Two sealed batteries stand side by side on a vehicle's floor plate, and need a seat that keeps them from sliding fore and aft. Each is 197 x 165 x 170 mm and weighs 13 kg; with 2 mm between them the pair is 396 mm across the vehicle.

From the pair's centre, on the floor plate:
- M6 threads lie 221 mm to each side, 13 mm before and behind. A strap over the batteries uses them too, and its feet stand on your part.
- Nuts and suspension feet leave 87 mm before and behind; frame members leave 250 mm to each side.
- Two openings in the floor plate, 150 x 80 mm, centred 100 mm to each side and 28 mm forward, must be closed by this part.

An emergency stop pushes the pair forward with 80 N. Thirty a year, no special tools.

The part is a shallow channel: a floor with two upturned lips, in 1.52 mm sheet. The ends stay open, since the strap closes them.

Room is tight fore and aft, 87 mm each way, and the channel takes 85.5. Inside it is 168 mm wide, 3 mm more than a battery. That 1.5 mm on each side equals the fold's inner radius, so the batteries stand flat and don't ride up on the bend. The lips are 28 mm high, ample for 80 N, and low enough to lift a battery over.

The floor is 466 mm long. It covers both openings, and its ends lie under the strap's feet with four 6.6 mm holes, so the strap's screws hold the tray as well.

Laser cutting and two folds make it. Galvanised DX51D needs no coating afterwards, which saves a trip to the plater for a part nobody sees.

The part in CadQuery (millimetres):

```python
"""Battery tray."""

import cadquery as cq

THIN = 1.52
CLEAR = {3: 3.4, 4: 4.5, 5: 5.5, 6: 6.6, 8: 9}  # clearance holes by thread
BATTERY = (197, 165, 170)
BATTERY_GAP = 2
BATTERY_X = BATTERY[0] + BATTERY_GAP
STRAP_FOOT = 34
STRAP_BOLTS = [(s * (BATTERY_X + 22), y) for s in (-1, 1) for y in (-13, 13)]

x, y = BATTERY_X + STRAP_FOOT, BATTERY[1] / 2 + 2 * THIN

inside = (
    cq.Workplane("XY", origin=(0, 0, THIN))
    .box(2 * x, 2 * (y - THIN), 28, centered=(True, True, False))
    .edges("|X and <Z")
    .fillet(THIN)
)

result = (
    cq.Workplane("XY")
    .box(2 * x, 2 * y, 28, centered=(True, True, False))
    .edges("|X and <Z")
    .fillet(2 * THIN)
    .cut(inside)
    .copyWorkplane(cq.Workplane("XY", origin=(0, 0, THIN)))
    .pushPoints(STRAP_BOLTS)
    .hole(CLEAR[6])
)
```
